- Where a servo's lead leaves its case, this piece keeps water out and takes the pull on the lead.
- The lead is a flat ribbon of three round cores, each 1.25 mm across, at 1.25 mm pitch. It passes straight through.
- The case has a round 5.3 mm hole in a plastic floor 0.9 mm thick. With the floor's outer face as z 0, a circuit board lies above it from z 2.3.
- The lead is bonded in with silicone at assembly.
- A 20 N pull on the lead, outwards, must not draw anything out.
- 1 m of water for 30 minutes; splashes of grease from inside.
- 30,000 a year.

Water can pass in two places: round the piece and along the cores. Rubber squeezed at both closes them, and nitrile stands the grease.

In the floor the neck is 5.8 mm across for a 5.3 mm hole, so it is always compressed. Outside, a flange of 8.2 mm covers the edge and tapers to 6.2 mm along the lead. Inside, a 6.5 mm barb hooks over the edge, but it can't be trusted with the 20 N pull alone. Its top narrows to 5.3 mm, so it buttons in from outside, and it ends 0.7 mm under the board.

The passage is three 1.05 mm holes joined by a 0.4 mm slot, which grips the 1.25 mm cores while the silicone sets. The bond then leads the pull through the rubber into the floor.

There the barb alone is too weak. It stands 0.6 mm over the hole's edge and is 0.7 mm high there, so 20 N shears π × 5.3 × 0.7 = 11.7 mm² with 1.7 MPa. Nitrile of 60 Shore A has a shear modulus of only about 1.2 MPa, so the lip can fold and slip out through the hole. The neck and the flange's inner face are therefore bonded to the floor with the same silicone: 15 + 31 = 46 mm² then carry 0.43 MPa, where a sound silicone bond bears about 1 MPa. Rubber and floor are degreased, the silicone goes on before the piece is buttoned in, and the flange is held against the floor until it sets. Should the tight hole wipe the neck bare, the flange's 31 mm² alone carry 0.65 MPa. Pull a bonded sample with 20 N before the series is made.

Compression moulding forms the barb without a split cavity, because the soft piece can be pulled out.

The model, in build123d:

```python
"""Grommet."""

from build123d import *

FLOOR_T = 0.9
GROMMET_D = 8.2  # the flange's inner face and the neck are bonded to the floor with silicone, to hold the lead's pull
GROMMET_TIP_D = 6.2
GROMMET_H = 2.1
GROMMET_HOLE_D, GROMMET_NECK_D, BARB_D, BARB_H = 5.3, 5.8, 6.5, 0.7
GRIP_D, GRIP_WEB = 1.05, 0.4  # its passage for the ribbon
CORE_PITCH = 1.25


def section(*points):
    """Half section in the XZ plane, as (radius, height), to be revolved about z."""
    with BuildSketch(Plane.XZ) as outline:
        Polygon(*points, align=None)
    return outline.sketch


with BuildPart() as grommet:
    revolve(section((0, -GROMMET_H), (GROMMET_TIP_D / 2, -GROMMET_H), (GROMMET_D / 2, -0.2), (GROMMET_D / 2, 0), (GROMMET_NECK_D / 2, 0), (GROMMET_NECK_D / 2, FLOOR_T),
                    (BARB_D / 2, FLOOR_T), (BARB_D / 2, FLOOR_T + 0.25), (GROMMET_HOLE_D / 2, FLOOR_T + BARB_H), (0, FLOOR_T + BARB_H)), Axis.Z)
    with BuildSketch():  # squeezes the ribbon, which is bonded in with silicone: that seals it and leads its pull into the case
        Rectangle(2 * CORE_PITCH, GRIP_WEB)
        with GridLocations(CORE_PITCH, 0, 3, 1):
            Circle(GRIP_D / 2)
    extrude(amount=GROMMET_H, both=True, mode=Mode.SUBTRACT)

result = grommet.part
```
